An optical head scans reagent strips from above. The part wanted carries its slide. Heights are from the mounting plate's top, y from the unit's front, which lies 1.2 mm ahead of the front wall's face.

- 9 mm ball guide, 155 mm long, centred at y = 96, height 79.65; M3 screws at y = 66, 106, 166.
- 42 mm stepper at y = 196 and M4 idler at y = 10, both at height 105.65. The idler tensions the belt.
- Home switch at y = 38, height 121.15, on two M3 screws 19 mm apart.
- A strip drive, 51.65 high, passes underneath between y = 177 and 246. Strips pass between y = 45 and 165.
- The front wall, 1.9 mm thick, ends at height 54.55 in a shelf that runs forward.
- A removable bed rests on two 4 mm pins at y = 12 and 34, height 28, and is pressed sideways against this part there with up to 13 N.
- Plate: 3 mm dowels at y = 23 and 283; M3 screws from below at y = 12, 34, 275, 291.
- Nothing above height 170.
- 300 a year.

The optics need a constant height over the strips, while strips and their drive pass below. That calls for a bridge: one 6.35 mm plate of 6061-T6 with two legs, laser-cut, its feet then milled so that the guide stands level.

The beam is 300 mm long and 72 mm high. It starts at y = -2, over the front wall, and clears its shelf by 3.1 mm. Its underside at 57.65 clears the strip drive by 6 mm, and the legs leave y = 40 to 268 open.

The front leg is 34 mm wide because the bed pushes on it. Thirteen newtons at about 35 mm height give 455 N mm over a section modulus of 228 mm³, or 2 MPa, and tilt the guide by only about 0.01 mm. Two 3.97 mm holes in this leg take the bed's pins as a press fit.

A reamed hole at y = 23 places the bridge and a slot at y = 283 aligns it. The idler's hole is a 9 mm slot for tensioning. The plate is anodised.

CAD program (build123d, mm):

```python
"""Reader bridge. x is the brief's y; y is the height from the guide's middle, 79.65 above the mounting plate; the guide lies on z = 0."""

import math
from build123d import *

PLATE_T = 6.35
M25 = 2.5
M3 = 3
FREE25, FREE3, FREE4 = 2.9, 3.4, 4.5  # clearance holes
EDGE_TAP = 10  # depth of tapped holes in a plate's edge
DATUM_Z = 208
DATUM = DATUM_Z + PLATE_T
PIN_D = 4
STOP_D = 3
MOTOR = {17: dict(side=42.3, length=34, pitch=31, thread=M3, deep=4.5, shaft=24, corner=4.5),  # NEMA 17 and NEMA 11 faces
         11: dict(side=28, length=32, pitch=23, thread=M25, deep=3, shaft=20, corner=2.5)}
PILOT_HOLE = 22.2
RAIL = {9: dict(w=9, h=6.5, pitch=20, sink=3.5, top=10, gap=2, wide=20, long=28.9, along=10, across=15, deep=3),  # MGN9C and MGN12C
        12: dict(w=12, h=8, pitch=25, sink=4.5, top=13, gap=3, wide=27, long=34.7, along=15, across=20, deep=3.5)}
IDLER_SLOT = 9
SWITCH_HOLES = [(-9.5, 0), (9.5, 0)]
PIN_DEEP = 6
BED_POST = 30
BED_Z = DATUM + BED_POST
LEDGE_PINS = (12, 34)
BRIDGE_Z, BRIDGE_BEAM, BRIDGE_LEGS, BRIDGE_SCREWS, BRIDGE_PINS = 294, ((-2, 298), (272, 344)), ((6, 40), 268), (12, 34, 275, 291), (23, 283)
SCAN_AXIS = dict(name="Scan", size=9, rail=(96, 155, (2, 4, 7)), motor=(196, 26), idler=(10, 26), belt=5, switch=(38, 41.5), plate=PLATE_T, socket=180)
PIN_SEAT = 3.97
DOWEL_FIT, LEAD_IN = STOP_D + 0.02, 0.8  # slip fit over a dowel; what a chamfer adds to a seat's diameter
DOWEL_SLOT = (4.5, STOP_D + 0.05)  # length and width, for the second dowel of a pair


def front_plane(y):
    """Sketch coordinates x, z; the normal points to -y, here down out of the feet."""
    return Plane.XZ.offset(-y)


def facing(origin, normal):
    """A plane for a single hole."""
    return Plane(origin, z_dir=normal)


def grid(dx, dy, centre=(0, 0)):
    return [(centre[0] + sx * dx / 2, centre[1] + sy * dy / 2) for sx in (-1, 1) for sy in (-1, 1)]


def moved(points, by):
    return [(x + by[0], y + by[1]) for x, y in points]


def outline(points, radius=0):
    """A polygon, its corners rounded by their third number or by radius."""
    with BuildSketch() as shape:
        with BuildLine():
            Polyline(*[p[:2] for p in points], close=True)
        make_face()
        for p in points:
            if r := p[2] if len(p) > 2 else radius:
                fillet(shape.vertices().sort_by_distance((p[0], p[1], 0))[0], r)
    face = shape.sketch.face()
    return face if face.normal_at().Z > 0 else -face


def slab(face, plane, amount, mode=Mode.ADD, taper=0):
    """Extrudes a sketch from a plane into the part that is being built."""
    extrude(plane * face, amount=abs(amount), dir=plane.z_dir * math.copysign(1, amount), mode=mode, taper=taper)


def holes(plane, points, d, depth=20, sink=0):
    """Holes that enter at a plane, against its normal."""
    with Locations(*[plane.location * Pos(*p) for p in points]):
        CounterSinkHole(d / 2, sink / 2, depth, 90) if sink else Hole(d / 2, depth)


def slots(plane, points, length, width, depth=10, angle=0):
    with BuildSketch() as shape:
        with Locations(*points):
            SlotOverall(length, width, rotation=angle)
    slab(shape.sketch, plane, -depth, Mode.SUBTRACT)


def rail_screws(size, rail):
    """Places along a guide rail of the holes that take a screw."""
    pitch, (middle, length, used) = RAIL[size]["pitch"], rail
    return [(middle + (k - (length - 10) // pitch / 2) * pitch, 0) for k in used]


def motor_holes(size, centre=(0, 0)):
    return grid(MOTOR[size]["pitch"], MOTOR[size]["pitch"], centre)


def motor_seat(plane, centre, size=17):
    holes(plane, [centre], PILOT_HOLE, PLATE_T)
    holes(plane, motor_holes(size, centre), FREE3 if size == 17 else FREE25, PLATE_T)


def belt_axis_holes(plane, axis):
    """Seats of motor, rail, idler and home switch; the idler's slot tensions the belt."""
    motor_seat(plane, axis["motor"])
    holes(plane, rail_screws(axis["size"], axis["rail"]) + moved(SWITCH_HOLES, axis["switch"]), M3, axis["plate"])
    slots(plane, [axis["idler"]], IDLER_SLOT, FREE4, axis["plate"])


def edge_taps(plane, points, thread=M3):
    """Tapped holes in the lower edge of a plate that lies behind the plane."""
    for x, y in points:
        holes(facing(plane.from_local_coords((x, y, -PLATE_T / 2)), -plane.y_dir), [(0, 0)], thread, EDGE_TAP)


def dowel_seats(plane, points, depth):
    """The first dowel's hole places a piece; the second's slot only aligns it, so their distance may scatter. Both have a lead-in."""
    for at in points[:1]:
        holes(plane, [at], DOWEL_FIT, depth, DOWEL_FIT + LEAD_IN)
    for at in points[1:]:
        slots(plane, [at], *DOWEL_SLOT, depth)
        with BuildSketch() as mouth:
            with Locations(at):
                SlotOverall(*(side + LEAD_IN for side in DOWEL_SLOT))
        slab(mouth.sketch.face(), plane, -LEAD_IN / 2, Mode.SUBTRACT, taper=45)


def foot_holes(level, screws, pins):
    """Taps and dowel seats in the edge that stands on the mounting plate."""
    edge_taps(Plane.XY, [(x, level) for x in screws])
    dowel_seats(front_plane(level), [(x, -PLATE_T / 2) for x in pins], PIN_DEEP)


def portal(beam, front, rear, level, axis):
    """A beam on a rear leg, and on a front leg if it has one; the feet are milled. y = 0 is the guide's middle."""
    (a, b), (low, high), foot = beam[0], [z - level for z in beam[1]], DATUM - level
    leg = [(front[0], low, 3), (front[0], foot), (front[1], foot), (front[1], low, 8)] if front else []
    slab(outline([(rear, low, 8), (rear, foot), (b, foot), (b, high, 4), (a, high, 4), (a, low, 3), *leg]), Plane.XY, -PLATE_T)
    belt_axis_holes(Plane.XY, axis)


LEDGE_HOLES = [(y, BED_Z - PIN_D / 2 - BRIDGE_Z) for y in LEDGE_PINS]

with BuildPart() as bridge:
    portal(BRIDGE_BEAM, *BRIDGE_LEGS, BRIDGE_Z, SCAN_AXIS)
    foot_holes(DATUM - BRIDGE_Z, BRIDGE_SCREWS, BRIDGE_PINS)
    holes(Plane.XY, LEDGE_HOLES, PIN_SEAT)

result = bridge.part
```
